A robot's climbing arm carries a toothed belt from a large wheel to a small tip roller. Between the two, this part must support and guide both straight runs when a stair edge presses on one with up to 470 N. The belt slides over it, wet and gritty; 200 are needed a year.

y runs from the wheel's axis to the tip. The tooth tips of each run lie on a line 82.4 mm from that axis, and the lines close in by 15° each. The wheel's radius is 85.4. The roller, 36.5 mm across, can come in to y 234.4. The arm's inner face has M4 threads at x ±22, y 104 and x ±18, y 174. The belt reaches 44 mm inward from that face. Its guide lugs, 7 wide and 3 higher than the teeth, run 18 mm from the face. A spanner must pass through at x ±10, y 187–212.

The belt rubs here whenever the arm presses on a step, so the part is a slider: HDPE of ultra-high molecular weight, which runs without grease and sheds grit. It is milled from plate, and a disc cutter makes the grooves.

The part tapers with the belt. Its faces lie 0.3 mm under the tooth tips, so the belt runs free until something pushes it in. It is 40 mm wide and supports most of the belt. A groove 9 wide and 3.3 deep in each face gives the lugs 1 mm a side and keeps the belt from walking off.

To save weight I pocket it from the inner side. Walls of 7.5 mm remain along the belt, 4.2 under the groove, with two 4 mm cross ribs behind them. The end walls are thinner, 5 mm at the wheel and 2.9 at the roller. A 4 mm floor lies on the arm and takes the four screws.

The ends are hollowed round wheel and roller, with 3.5 mm left at the wheel and 1.2 at the roller when it is run fully in. An opening lets the spanner through.

CAD program (FreeCAD, mm):

```python
"""Flipper shoe. x and y start at the wheel's axis; z runs outward from the robot's middle, with the arm's inner face at 266."""

from math import asin, cos, pi, sin

import FreeCAD as App
import Part
from FreeCAD import Vector

TOOTH_PITCH = 13
WHEEL_TEETH = 42
TIP_TEETH = 11
FLIPPER_LENGTH = 248.4
PITCH_R, TIP_PITCH_R = WHEEL_TEETH * TOOTH_PITCH / (2 * pi), TIP_TEETH * TOOTH_PITCH / (2 * pi)
BELT_IN = 1.5
TOOTH_HIGH = 3
GUIDE_HIGH = 6
GUIDE_WIDE = 7
FLIPPER_X = 248
WHEEL_R = PITCH_R - BELT_IN
RAIL_LOW = TOOTH_HIGH - WHEEL_R + 0.3
ARM_IN = 266
SHOE_SCREWS = [(s * x, y) for s in (1, -1) for x, y in ((22, 104), (18, 174))]
SHOE_IN, SHOE_FLOOR, SHOE_WALL, SHOE_START, SHOE_END = 226, 4, 7.5, 72, 222
SHOE_GROOVE = (GUIDE_WIDE + 2, GUIDE_HIGH - TOOTH_HIGH + 0.3)
RUN_IN = 14
CLEAR = {2.5: 2.9, 3: 3.4, 4: 4.5, 5: 5.5, 6: 6.6, 8: 9}


def block(x0, x1, y0, y1, z0, z1):
    return Part.makeBox(x1 - x0, y1 - y0, z1 - z0, Vector(x0, y0, z0))


def rod(d, z0, z1, at=(0, 0)):
    return Part.makeCylinder(d / 2, z1 - z0, Vector(at[0], at[1], z0))


def round_corners(solid, radius):
    """Fillets all the edges of an upright prism that run along z."""
    return solid.makeFillet(radius, [e for e in solid.Edges if e.BoundBox.ZLength > 1])


def shoe_edge(y, inset=0):
    """How far from the flipper's middle the shoe's face lies, just under the teeth of the belt's straight run."""
    slope = asin((PITCH_R - TIP_PITCH_R) / FLIPPER_LENGTH)
    return (-RAIL_LOW - inset - y * sin(slope)) / cos(slope)


def shoe_plan(start, end, z0, z1, inset=0):
    """The shoe's tapered plan between two heights y, as a prism from z0 to z1."""
    corners = [Vector(s * shoe_edge(y, inset), y, z0) for s, y in ((-1, start), (1, start), (1, end), (-1, end))]
    return Part.Face(Part.makePolygon(corners + corners[:1])).extrude(Vector(0, 0, z1 - z0))


part = shoe_plan(SHOE_START, SHOE_END, SHOE_IN, ARM_IN)
part = part.cut(rod(2 * (WHEEL_R + 3.5), SHOE_IN, ARM_IN))
part = part.cut(rod(39, SHOE_IN, ARM_IN, (0, FLIPPER_LENGTH - RUN_IN)))
part = round_corners(part, 4)

pocket_top = ARM_IN - SHOE_FLOOR
pockets = shoe_plan(SHOE_START, SHOE_END - 10, SHOE_IN, pocket_top, SHOE_WALL)
pockets = pockets.cut(rod(2 * (WHEEL_R + 8.5), SHOE_IN, pocket_top))
for y in 118, 158:
    pockets = pockets.cut(block(-60, 60, y, y + 4, SHOE_IN, pocket_top))
for pocket in pockets.Solids:
    part = part.cut(round_corners(pocket, 5.5))

# room for a spanner on the screw that pushes the roller out
part = part.cut(round_corners(block(-10, 10, 187, SHOE_END - 10, SHOE_IN, ARM_IN), 5.5))

wide, deep = SHOE_GROOVE
z0, z1 = FLIPPER_X - wide / 2, FLIPPER_X + wide / 2
groove = shoe_plan(0, FLIPPER_LENGTH, z0, z1, -1).cut(shoe_plan(0, FLIPPER_LENGTH, z0, z1, deep))
part = part.cut(groove)

for at in SHOE_SCREWS:
    part = part.cut(rod(CLEAR[4], ARM_IN - SHOE_FLOOR, ARM_IN, at))

result = part.removeSplitter()
Part.show(result)
```
